A drone's tail is an inverted V, and this is the fixed upper length of its right panel, which rises at 40.5° and meets the left panel on the aircraft's centre plane. With the leading edge at the joint to the lower length as datum, on the chord plane and measured along the panel, the section is symmetric, of 180 mm chord and 11 % thickness; a 12 mm spar tube lies 24 mm aft and ends 208 mm up; and a flap hinged 129 mm aft, by a 10 x 1 mm rubber strip glued inside the lower skin, ends 170 mm up. The panels meet on an axis 233.6 mm up, where the left one has 9 mm round knuckles from 22 to 40 mm and from 102 to 120 mm aft, with M3 threads that face the leading and the trailing edge. Air loads reach about 50 N, the two panels must come apart for repair, and 60 pieces are needed a year.

A thin, hollow aerofoil with a mitred end and hinge-like lugs would need a complex mould, so I sinter it in PA12. The skin is 1 mm; the spar tube takes the bending.

A 3 mm rib at the lower end gives a face to bond to the next length. A 1 mm web closes the box ahead of the flap, and another rib closes it where the flap ends. The spar's bore is 12.4 mm, for 0.2 mm of glue all round, with a 2 mm port near its end. A 10 mm hole through the ribs lets loose powder out.

Above 205 mm the piece is solid, because the screws pull there. It is mitred to 0.4 mm short of the centre plane. Two 9 mm knuckles, from 14 to 22 mm and from 120.8 to 128 mm aft, bear against the outer ends of the left panel's, the rear one through shim washers, and have 3.4 mm holes for the M3 screws. The left panel's ends are 98 mm apart. Sintered lengths vary by 0.3 mm or so either way, so with my faces 98 mm apart too, a pair could be 0.6 mm too tight to slip together. Mine are 98.8 mm apart, which leaves 0.2 to 1.4 mm at the rear. Both panels are measured with calipers, and 3 x 6 mm shim washers that fill the gap to within 0.1 mm are stuck to the left panel's rear knuckle before the two are joined, so that the screws don't bend the knuckles. A 9.6 mm groove clears the other knuckles.

The model, in CadQuery:

```python
"""Right upper tail.

x runs forward from the leading edge, y up along the panel from its foot, z from the chord plane toward the upper skin; the joint to the lower length is at y = 575."""

import cadquery as cq
from math import atan2, degrees, hypot, sqrt

SEAT_BOND = 0.2
PORT_D = 2  # spars go in dry; epoxy is injected through ports in the upper skins, which are then sanded flush
SEAM = 0.8  # gap between the two panels at the apex
CLEAR = {3: 3.4}  # clearance holes by thread
TRAILING_EDGE, SKIN = 1.2, 1.0
BOOM_Y = 615
RIB_T = 1.5
END_RIB_T = 3
HINGE_GAP = 1.5
COVE = 13
TAIL_FOIL = ((-35, -5.2), (-22, -5.5), (-12, -5), (-5, -3.7), (-1.25, -2), (0, 0), (1.25, 2), (5, 3.7), (12, 5), (22, 5.5), (35, 5.2), (50, 4.1), (65, 2.95), (80, 1.85), (100, 0))
TAIL_CHORD = 180
TAIL_Z = 443
APEX_Z = 968
TAIL_SPLIT = 575
RUDDER_HINGE_X, RUDDER_SPAN = -129, (50, 745)
TAIL_LENGTH, TAIL_ANGLE = hypot(BOOM_Y, APEX_Z - TAIL_Z), degrees(atan2(APEX_Z - TAIL_Z, BOOM_Y))
KNUCKLE_D, KNUCKLES = 9, ((-14, -22, -40), (-128, -120, -102))  # x of the screw's head, the parting and the far end
KNUCKLE_PLAY = 0.8  # at the rear parting, for the sintered lengths of both panels; filled with shim washers
TAIL_SPAR_X, TAIL_SPAR_D, TAIL_SPAR_SPAN = -24, 12, (3, 783)
STUB_WIRE_X = -60


def block(x, y, z):
    """A pad or pocket between two values on each axis, low value first."""
    return cq.Workplane(origin=(x[0], y[0], z[0])).box(x[1] - x[0], y[1] - y[0], z[1] - z[0], centered=False)


def rod_x(a, b, d):
    """A round boss or hole along the apex, between two values of x."""
    return cq.Workplane("YZ", origin=(min(a, b), TAIL_LENGTH, 0)).circle(d / 2).extrude(abs(b - a))


def rod_y(x, a, b, d):
    """A round hole along the panel, from y = a up to y = b."""
    return cq.Workplane("XZ", origin=(x, a, 0)).circle(d / 2).extrude(a - b)


def smooth(xs, ys, x):
    """A curve through the given values that never overshoots them."""
    rates = [(d - c) / (b - a) for a, b, c, d in zip(xs, xs[1:], ys, ys[1:])]
    slopes = [rates[0], *(2 * p * q / (p + q) if p * q > 0 else 0 for p, q in zip(rates, rates[1:])), rates[-1]]
    k = min(max(sum(v <= x for v in xs) - 1, 0), len(xs) - 2)
    h = xs[k + 1] - xs[k]
    t = (x - xs[k]) / h
    return (1 + 2 * t) * (1 - t) ** 2 * ys[k] + t * (1 - t) ** 2 * h * slopes[k] + t * t * (3 - 2 * t) * ys[k + 1] + t * t * (t - 1) * h * slopes[k + 1]


def foil_height(foil, chord, t):
    """Height of a section at the station t * t of its chord; t is negative on the underside."""
    heights = [h * chord / 100 for _, h in foil[:-1]] + [TRAILING_EDGE / 2]
    return smooth([sqrt(abs(u) / 100) * (1 if u > 0 else -1) for u, _ in foil], heights, t)


def foil_points(foil, chord, wall=0.0, count=26):
    """A section from the start of its flat underside, round the nose, to the trailing edge; the last point closes it below."""
    start = -sqrt(-foil[0][0] / 100)
    (x0, z0), z1 = (-chord * start * start, foil_height(foil, chord, start)), foil_height(foil, chord, 1) - TRAILING_EDGE
    under = lambda x: z0 + (z1 - z0) * (x - x0) / (-chord - x0) + wall
    end = 1.0
    while wall > 0 and foil_height(foil, chord, end) - wall - under(-chord * end * end) < 1.5:
        end -= 0.0005
    points = []
    for t in (start + (end - start) * k / count for k in range(count + 1)):
        along = cq.Vector(-2 * chord * t, (foil_height(foil, chord, t + 0.01) - foil_height(foil, chord, t - 0.01)) / 0.02, 0).normalized()
        points.append((-chord * t * t - wall * along.y, foil_height(foil, chord, t) + wall * along.x))
    return [(points[0][0], under(points[0][0])), *points[1:], (points[-1][0], under(points[-1][0]))]


def foil_prism(span, wall=0.0):
    """The tail's section, inset by the wall, between two values of y."""
    *curve, last = foil_points(TAIL_FOIL, TAIL_CHORD, wall)
    return (
        cq.Workplane("XZ", origin=(0, span[0], 0))
        .spline(curve, parameters=list(range(len(curve))))
        .lineTo(*last)
        .close()
        .extrude(span[0] - span[1])
    )


def flap_opening(ahead):
    """All that lies behind a line so far ahead of the rudder's hinge."""
    (x0, z0), *_, (x1, z1) = foil_points(TAIL_FOIL, TAIL_CHORD)
    z = z0 + (z1 - z0) * (RUDDER_HINGE_X - x0) / (x1 - x0)
    length = RUDDER_SPAN[1] - RUDDER_SPAN[0]
    return (
        block((ahead - TAIL_CHORD, ahead), (-HINGE_GAP, length + HINGE_GAP), (-30, 50))
        .rotate((0, 0, 0), (0, 1, 0), degrees(atan2(z1 - z0, x0 - x1)))
        .translate((RUDDER_HINGE_X, RUDDER_SPAN[0], z))
    )


hollow = (TAIL_SPLIT, TAIL_SPAR_SPAN[1] - 3)
closing_rib = RUDDER_SPAN[1] + HINGE_GAP - 1
spar_x = RUDDER_HINGE_X + COVE / 2

room = (
    foil_prism(hollow, SKIN)
    .cut(block((spar_x, 5), (TAIL_SPLIT, TAIL_SPLIT + END_RIB_T), (-20, 20)))
    .cut(block((-TAIL_CHORD, 5), (closing_rib, closing_rib + END_RIB_T), (-20, 20)))
    .cut(block((spar_x - SKIN / 2, spar_x + SKIN / 2), hollow, (-20, 20)))  # rear spar
)

tail = (
    foil_prism((TAIL_SPLIT, TAIL_LENGTH + 20))
    .cut(room)
    .cut(flap_opening(HINGE_GAP / 2))
    .cut(rod_y(RUDDER_HINGE_X - 8, closing_rib - 2, closing_rib + 5, 4))  # powder drain
)

# Mitred at the apex
mitre = (
    block((-300, 100), (-SEAM / 2, 100 - SEAM / 2), (-50, 50))
    .rotate((0, 0, 0), (1, 0, 0), -TAIL_ANGLE)
    .translate((0, TAIL_LENGTH, 0))
)
tail = tail.cut(mitre)

# Bores for the spar and the stub wire, and the spar's epoxy port
port = cq.Workplane(origin=(TAIL_SPAR_X, TAIL_SPAR_SPAN[1] - 2 + RIB_T / 2, 0)).circle(PORT_D / 2).extrude(20)
tail = (
    tail.cut(rod_y(TAIL_SPAR_X, 0, TAIL_SPAR_SPAN[1] + 1, TAIL_SPAR_D + 2 * SEAT_BOND))
    .cut(port)
    .cut(rod_y(STUB_WIRE_X, 0, RUDDER_SPAN[1] + 10, 10))
)

# Knuckles and their groove
front, (head, parting, _) = KNUCKLES
spans = [front[:2], (head, parting - KNUCKLE_PLAY)]
ends = [5, *sorted((x for span in spans for x in span), reverse=True), -TAIL_CHORD - 5]
for a, b in zip(ends[::2], ends[1::2]):
    tail = tail.cut(rod_x(a, b, KNUCKLE_D + 0.6))
for a, b in spans:
    tail = tail.union(rod_x(a, b, KNUCKLE_D)).cut(rod_x(a, b, CLEAR[3]))

result = tail
```
